We need 1,000 flanges a year for the end of a vacuum pipe, to ISO-K 63: 95 mm outside, 12 mm thick, 70 mm bore, and a back recess 90 mm across and 2 mm deep. Heights are from the sealing face.

- Centering ring: a 69.7 mm lip enters the bore by 2 mm. Its web bears on the face out to 78.2 mm diameter, with an O-ring outside that.
- Pipe: stainless 304, 70.3 mm inside. Its end is turned to 75.4 mm, with a 0.6 mm chamfer, and stands 6 mm above the face. The joint must be leak-tight and trap no gas.
- Four clamps: each presses on the recess floor with up to 4.5 kN, between 38.5 and 43.7 mm from the axis. The inner corner of the clamp's jaw is an R3 arc centred 45.5 mm from the axis and 9.7 mm up.
- Circlip: 3 mm wire in the rim, centred 5 mm up.

High vacuum inside, baking at 150 °C.

The pipe is stainless 304, so the flange is too, and the two can be welded without filler. It is turned from hollow bar. The sealing face and bore are finished after welding, which removes the distortion.

A 75.6 mm socket takes the pipe's end with 0.2 mm of play, and its floor, 6 mm up, sets the depth. The weld runs round the bore. The recess is open to the socket, so the gap behind the weld vents to air. The socket's corner is R0.5, inside the pipe's 0.6 mm chamfer.

Outside the recess stands a ridge 2.5 mm wide, which keeps the clamps from slipping off. Left sharp, its outer edge would touch the jaw's R3 corner, since it would lie just over 3 mm from the arc's centre. A 0.5 mm chamfer leaves about 0.2 mm of clearance. The rim has a half-round R1.5 groove for the wire.

The model, in FreeCAD:

```python
"""Flange."""

import math

import FreeCAD as App
import Part
from FreeCAD import Vector

EDGE = 0.3  # break on turned edges
FINE_EDGE = 0.2  # break on thin lips and groove edges
CORNER_R = 0.5  # inside corners of recess and socket
BORE = 70  # ISO 1609 DN 63 centering bore
FLANGE_D, FLANGE_T = 95, 12
RECESS_D = 90  # claw groove, open to the socket
RECESS_DEPTH = 2
RIDGE_EDGE = 0.5  # break that clears the claw's rounded throat
SOCKET_D, SOCKET_FLOOR = 75.6, 6  # fits the tube's turned end, not its raw outside
WIRE_D, WIRE_Z = 3, 5  # rim groove for the circlip of a bolt ring


def line(*points):
    """The edges of a line through these (radius, height) points."""
    return Part.makePolygon([Vector(r, 0, z) for r, z in points]).Edges


def arc(*points):
    """The edge of an arc through three (radius, height) points."""
    return Part.Arc(*[Vector(r, 0, z) for r, z in points]).toShape()


def inside_corner(r, z):
    """The rounding between a wall at radius r and a floor at height z."""
    mid = CORNER_R * (1 - math.sqrt(0.5))
    return arc((r, z + CORNER_R), (r - mid, z + mid), (r - CORNER_R, z))


rim, ridge, socket, bore = FLANGE_D / 2, RECESS_D / 2, SOCKET_D / 2, BORE / 2
floor = FLANGE_T - RECESS_DEPTH

# The breaks of the wire groove take FINE_EDGE off the rim and off the arc.
wire_r = WIRE_D / 2
angle = FINE_EDGE / wire_r
groove_r = rim - wire_r * math.sin(angle)
groove_h = wire_r * math.cos(angle)
groove_low, groove_high = (groove_r, WIRE_Z - groove_h), (groove_r, WIRE_Z + groove_h)

section = Part.Wire([
    *line(groove_high, (rim, WIRE_Z + wire_r + FINE_EDGE),
          (rim, FLANGE_T - RIDGE_EDGE), (rim - RIDGE_EDGE, FLANGE_T),
          (ridge + EDGE, FLANGE_T), (ridge, FLANGE_T - EDGE), (ridge, floor + CORNER_R)),
    inside_corner(ridge, floor),
    *line((ridge - CORNER_R, floor), (socket + FINE_EDGE, floor),
          (socket, floor - FINE_EDGE), (socket, SOCKET_FLOOR + CORNER_R)),
    inside_corner(socket, SOCKET_FLOOR),
    *line((socket - CORNER_R, SOCKET_FLOOR), (bore, SOCKET_FLOOR),
          (bore, EDGE), (bore + EDGE, 0), (rim - EDGE, 0), (rim, EDGE),
          (rim, WIRE_Z - wire_r - FINE_EDGE), groove_low),
    arc(groove_low, (rim - wire_r, WIRE_Z), groove_high),
])
flange = Part.Face(section).revolve(Vector(0, 0, 0), Vector(0, 0, 1), 360)

result = flange
Part.show(result)
```
